- Bottom plate of a clamped stack of disc thyristors in a rectifier. Origin: the stack's axis, on the face where the stack's lowest insulator sits.
- Insulator: foot 70 mm across, with a central spigot of 19.8 mm, 5 mm long, that has to be centred.
- Four M10 tie bolts at x = ±54, y = ±40 come down from the top plate and pull this one up. Their tips reach 15.2 mm below the insulator's seat.
- Clamping force: 20 kN, shared equally by the bolts, for the unit's whole life.
- Underneath is a steel shelf, 10 mm thick, with 11 mm holes at (0, ±38) for M10 x 20 screws from below.
- Dry, inside a sealed cabinet.
- Each unit has three stacks: 180 plates a year.

The bolts pull at the corners while the insulator presses in the middle, so this plate is a short beam in bending. Its weakest section runs across the middle, through the spigot's hole and the two shelf screws: 110 − 20 − 2 × 10 = 70 mm of width is left.

Half the force acts on each side, 54 mm out at the bolts and about 15 mm out under the insulator. At 20 mm thick the stress is 10,000 × (54 − 15) / (70 × 20² / 6) = 84 MPa, about a third of S235's yield.

That thickness also holds the threads. The tie bolts engage over 15.2 mm and end 4.8 mm above the shelf, and the shelf screws get 10 mm. All six bolt holes are tapped through, so there are no nuts to hold.

A 20 mm hole centres the spigot. The outline of 140 x 110 mm leaves at least 15 mm from each tie bolt's centre to the edge. The plate is laser cut, drilled, tapped and zinc plated.

The part in OpenSCAD (millimetres):

```openscad
// Stack base. Here z = 0 is the underside, on the shelf; the insulator's seat, the brief's origin, is at z = 20.

$fn = 96;

end_plate = [140, 110, 20];
stack_rods = [108, 80];
stack_bolts = [[0, -38], [0, 38]];
spigot_d = 20;
corner_r = 8;
eps = 0.1;

function corners(size) =
    [for (i = [-1, 1], j = [-1, 1]) [i * size[0] / 2, j * size[1] / 2]];

// A plate with its low face on z = 0 and upright edges of radius r.
module slab(size, r) {
    linear_extrude(size[2])
        offset(r)
            square([size[0] - 2 * r, size[1] - 2 * r], center = true);
}

module holes(d, at = [[0, 0]]) {
    for (p = at)
        translate([p[0], p[1], -eps])
            cylinder(d = d, h = end_plate[2] + 2 * eps);
}

difference() {
    slab(end_plate, corner_r);
    holes(10, concat(corners(stack_rods), stack_bolts));  // M10
    holes(spigot_d);
}
```
